The inboard half of a drone arm's hinge is wanted, with an upright pin axis as datum and distances measured along the arm. It fits a 48 mm tube bore or 47.6 mm clamped socket ending 41 mm inboard, shares with it an upright 4 mm spring pin 60 mm inboard, carries two 6 × 12 mm spring pins starting 14.5 mm above and below the arm's axis, and meets a tongue with tangs up to 21.9 mm from that axis and a shoulder 10.5 mm outboard; the tongue swings 79.7 degrees, with a stop at each end. A locking sleeve of 54.2 mm bore slides over both halves and seats on a cone growing from 27 to 29 mm radius between 34.5 and 40.5 mm inboard, with a 51 × 2 mm O-ring 31.4 mm inboard, while leads and hose in a 20 mm bundle pass through the middle. The joint carries 97 N m and 230 N lift in spray and dust; 7,500 yearly.

Almost every working surface is round and on one axis, so the fork is turned from 6061-T6 tube. It then stands on its spigot while the ears are milled, and both pin holes are reamed in one pass.

The spigot is 47.6 mm across and 36 mm long, for bonding in the tube or clamping in the socket. With its 45.2 mm bore and a 4 mm cross hole it keeps a section modulus of about 1,760 mm³, so 97 N m plus 230 N over the 60 mm from the pin gives 63 MPa. The hole takes a pin that sets its turn and holds it if the bond fails.

The ears start 22 mm from the axis, clear of the tangs, and leave the middle open for the bundle. Their ends butt on the tongue's shoulder when the arm is open. A step in their flank meets the same shoulder at 79.7 degrees, so no separate stop is needed. The cone lets the sleeve take up play as it tightens.

The part in CadQuery (millimetres):

```python
"""Fold fork. The ends of its ears butt on the tongue's shoulder when the arm is open, and the step in their flanks when it is folded."""

import cadquery as cq

ARM_D, ARM_WALL = 50, 1
KEY_D = 4
KEY_AT = 19
FOLD_D = 54
FOLD_SPIGOT, SPIGOT_D, SPIGOT_BORE = 36, ARM_D - 2 * ARM_WALL - 0.4, 45.2  # the bore of drawn tube strays by 0.35
FORK_FLANGE = -41
FORK_FLOOR = -28
FORK_BORE = 43
CONE_FROM, CONE_TO, CONE_RISE = -34.5, -40.5, 2  # the sleeve seats on this cone
EAR_R = 10
EAR_END = 10.5
EAR_BACK = 13
EAR_Z = 22
EAR_STEP = (-10, 12.5)  # the tongue's shoulder meets this corner when the arm is folded
PIN_D = 6
O_RING, O_RING_AT, O_RING_GROOVE = (51, 2), -31.4, 2.8  # bore and cord; the sleeve squeezes it by a fifth

FORK_END = FORK_FLANGE - FOLD_SPIGOT
FORK_SKIN = [
    (FORK_END, SPIGOT_D / 2 - 0.5),
    (FORK_END + 0.5, SPIGOT_D / 2),
    (FORK_FLANGE, SPIGOT_D / 2),
    (FORK_FLANGE, FOLD_D / 2 + CONE_RISE),
    (CONE_TO, FOLD_D / 2 + CONE_RISE),
    (CONE_FROM, FOLD_D / 2),
    (EAR_END - 0.6, FOLD_D / 2),
    (EAR_END, FOLD_D / 2 - 0.6),
]
FORK_ROOM = [
    (EAR_END, FORK_BORE / 2),
    (FORK_FLOOR - 2, FORK_BORE / 2),
    (FORK_FLOOR - 4, SPIGOT_BORE / 2),
    (FORK_END, SPIGOT_BORE / 2),
]

groove = (
    cq.Workplane("YZ", origin=(O_RING_AT - O_RING_GROOVE / 2, 0, 0))
    .circle(FOLD_D / 2)
    .circle(O_RING[0] / 2)
    .extrude(O_RING_GROOVE)
)

ear = (
    cq.Workplane("XY")
    .moveTo(FORK_FLOOR, -EAR_BACK)
    .lineTo(EAR_END, -EAR_BACK)
    .lineTo(EAR_END, 0)
    .tangentArcPoint((EAR_END - EAR_R, EAR_R), relative=False)
    .lineTo(EAR_STEP[0], EAR_R)
    .lineTo(*EAR_STEP)
    .lineTo(FORK_FLOOR, EAR_STEP[1])
    .close()
    .extrude(30, both=True)
)
waste = (
    cq.Workplane("XY", origin=(FORK_FLOOR, 0, 0))
    .box(60, 60, 60, centered=(False, True, True))
    .cut(ear)
)
slot = cq.Workplane("XY", origin=(FORK_FLOOR, 0, 0)).box(60, 60, 2 * EAR_Z, centered=(False, True, True))

pins = (
    cq.Workplane("XY")
    .circle(PIN_D / 2)
    .moveTo(FORK_FLANGE - KEY_AT, 0)
    .circle(KEY_D / 2)
    .extrude(30, both=True)
)

result = (
    cq.Workplane("XY")
    .polyline(FORK_SKIN + FORK_ROOM)
    .close()
    .revolve(360, (0, 0, 0), (1, 0, 0))
    .cut(groove)
    .cut(waste)
    .cut(slot)
    .cut(pins)
)
```
